Compound gear, first reduction after the motor in a small servo. Heights in mm from its thrust seat.
- Runs on a fixed 0.98 steel pin.
- Driven by a pinion at 5.04 centres: 8 teeth, module 0.2, shift +0.45, height -0.12 to 1.28; reduction 5.25:1.
- Drives a wheel at 5.42 centres: 44 teeth, module 0.2, shift -0.45, height 0.98 to 1.78; reduction 4.4:1.
- Pressure angle 20 degrees in both meshes.
- The gear after next turns above it on the same pin, its hub's face at 1.93.
- A fixed boss beside it starts 4.45 from the axis, below height 0.95.
- Up to about 6,000 rpm; 3.0 mN m at stall, losses included; greased.
- 500,000 a year.

The two reductions fix 42 teeth on the wheel and 10 on the pinion. The wheel's negative shift matches the motor pinion's positive one and brings its tip diameter to 8.6 mm, 0.15 mm clear of the boss. Its face is 0.8 mm.

The small pinion is the loaded end: 3.0 mN m / 1.0 mm = 3.0 N. Over 0.8 mm of contact at module 0.2, with a form factor near 0.38, that is about 50 MPa. Unfilled acetal yields near 70 MPa, and runs well on steel. The pinion's roots are flat with small corner radii, to clear the broad tips of the next wheel.

The bore is 1.00 mm, for 0.02 mm of play. The total height of 1.87 mm leaves 0.03 mm under each hub, so thrust passes from hub to hub and not through the wheels. The gear is moulded in one piece, with three wells under the wheel to sink the gate marks.

CAD program (CadQuery, mm):

```python
"""First gear."""

import math
import cadquery as cq

DECK_TOP = 13.2
LEAD_IN = 0.3
FINE = 0.2
FIRST_TEETH = 42
FIRST_PINION = 10
PRESSURE_ANGLE, ADDENDUM, DEDENDUM = 20, 0.95, 1.1  # stub teeth, in modules
ROOT_RISE = 0.55  # in modules: a wheel's round root rises at least so far, and blends into the flank
ROOT_CORNER = 0.3  # in modules: radius in the pinion's flat roots, which clear the next wheel's broad tips
SHIFT = 0.45
THINNING = 0.01
FIRST_FACE = 0.8
SECOND_FACE = 0.8
WHEEL_GAP = 0.15  # under each wheel
HUB_GAP = 0.03
FIRST_Z = DECK_TOP + WHEEL_GAP
SECOND_Z = FIRST_Z + FIRST_FACE + WHEEL_GAP
THIRD_Z = SECOND_Z + SECOND_FACE + WHEEL_GAP
WELL_D, WELL_DEPTH, WELL_R, WELLS = 1.1, 0.25, 2.8, 3  # wells under the wheels sink the pips of their gates
PIN_BORE = 1


def polar(radius, degrees):
    return radius * math.cos(math.radians(degrees)), radius * math.sin(math.radians(degrees))


def teeth(module, count, shift, height, turn=0, flat_root=False):
    """Involute spur teeth with round or flat roots; the first is centred so many degrees from +x."""
    pitch, alpha = module * count / 2, math.radians(PRESSURE_ANGLE)
    base, root, tip = pitch * math.cos(alpha), pitch + module * (shift - DEDENDUM), pitch + module * (shift + ADDENDUM)
    foot = base if shift > 0 else max(base, root + ROOT_RISE * module)  # a pinion's flank works down to its base circle

    def half(radius):
        roll = math.acos(base / radius)
        thick = module * (math.pi / 2 + 2 * shift * math.tan(alpha)) - THINNING
        return math.degrees(thick / (2 * pitch) + math.tan(alpha) - alpha - math.tan(roll) + roll)

    middle = foot + 0.4 * (tip - foot)
    outline = cq.Workplane("XY").moveTo(*polar(foot, turn - half(foot)))
    for k in range(count):
        at, step = turn + 360 * k / count, 360 / count
        outline = (
            outline.threePointArc(polar(middle, at - half(middle)), polar(tip, at - half(tip)))
            .lineTo(*polar(tip, at + half(tip)))
            .threePointArc(polar(middle, at + half(middle)), polar(foot, at + half(foot)))
        )
        start, end = at + half(foot), at + step - half(foot)
        if flat_root:
            corner = root / math.cos(math.radians(end - start) / 2)
            outline = (
                outline.lineTo(*polar(corner, start))
                .lineTo(*polar(corner, end))
                .lineTo(*polar(foot, end))
            )
        else:
            outline = outline.threePointArc(polar(root, at + step / 2), polar(foot, end))
    gear = outline.close().extrude(height)

    if flat_root:
        gear = (
            gear.edges("|Z")
            .filter(lambda e: math.hypot(e.Center().x, e.Center().y) < (root + foot) / 2)
            .fillet(ROOT_CORNER * module)
        )
    return gear


def gate_wells():
    return (
        cq.Workplane("XY")
        .polarArray(WELL_R, 0, 360, WELLS)
        .circle(WELL_D / 2)
        .extrude(WELL_DEPTH, taper=20)
    )


def compound_gear(wheel, pinion, height, bore_d):
    """A wheel on z = 0 with its pinion above it, running free on a shaft."""
    return (
        pinion.union(wheel)
        .cut(cq.Workplane("XY").circle(bore_d / 2).extrude(height))
        .faces("<Z")
        .edges(cq.selectors.NearestToPointSelector((0, 0, 0)))
        .chamfer(LEAD_IN / 3)
        .cut(gate_wells())
    )


height = THIRD_Z - HUB_GAP - FIRST_Z
wheel = teeth(FINE, FIRST_TEETH, -SHIFT, FIRST_FACE, turn=180 / FIRST_TEETH)
pinion = teeth(FINE, FIRST_PINION, SHIFT, height, flat_root=True)

result = compound_gear(wheel, pinion, height, PIN_BORE)
```
